- Carries one motor pod of a six-rotor parcel drone out from the hub. This arm has no landing leg.
- Datum: the motor's vertical axis. Distances run inward along the arm.
- The pod clamps the arm in a 22.2 mm bore and has an end stop at 27 mm. A peg of 2.9 mm stands up from the bore's underside at 42 mm.
- The hub holds it in two split clamps, 8 mm wide and bored 22.2 mm, centred at 344 and 415 mm. An M3 screw comes up through the middle of the inner clamp.
- Nothing may reach further in than 430 mm.
- Leads to the pod must be protected on the way: two of 2.8 mm, one of 1.6 and two of 1.3. A rubber bush for a 20.4 mm hole, with an 18 mm bore and a 1 mm flange, is pressed into the arm's inner mouth.
- Load: 32 N upward at the motor axis, and 0.65 N m about it.
- Outdoors, dry. The motor must stand upright without adjustment. Mass counts.
- 80 a year.

The leads have to run inside, so the arm is a tube, and the clamps set its outside at 22.225 mm, a 7/8 inch stock size. I choose 7075-T6 with a 0.9 mm wall. The bending moment at the outer clamp's face is 32 N × 340 mm = 10.9 N m. On a section modulus of 309 mm³ that gives 35 MPa, far below yield, and the motor rises by 2.1 mm, with the tube's bend between the two clamps counted in. The tube weighs 68 g, and its 20.4 mm bore takes all five leads with room to spare. At the inner mouth the bush keeps them off the sawn edge; its flange ends at 428 mm.

It is sawn to 400 mm, from the pod's stop to 12 mm past the inner clamp's centre. Two 3.2 mm holes go through the lower wall only, at 42 and 415 mm. The peg and the M3 screw enter them and set the motor upright. Both holes lie on one line, so they are drilled in one clamping. The highly stressed section at the outer clamp has no hole.

The model, in FreeCAD:

```python
"""Side arm."""

import FreeCAD as App
import Part
from FreeCAD import Vector

tube_d, tube_wall, tube_length, tube_end = 22.225, 0.9, 400, -27
tube_peg_d = 3.2
tube_peg_x = -42
clamp_inner_x = -415

tube_start = Vector(tube_end - tube_length, 0, 0)
arm = Part.makeCylinder(tube_d / 2, tube_length, tube_start, Vector(1, 0, 0))
arm = arm.cut(Part.makeCylinder(tube_d / 2 - tube_wall, tube_length, tube_start, Vector(1, 0, 0)))
for x in (clamp_inner_x, tube_peg_x):  # they clock the motor upright
    arm = arm.cut(Part.makeCylinder(tube_peg_d / 2, tube_d, Vector(x, 0, -tube_d)))

result = arm
Part.show(result)
```
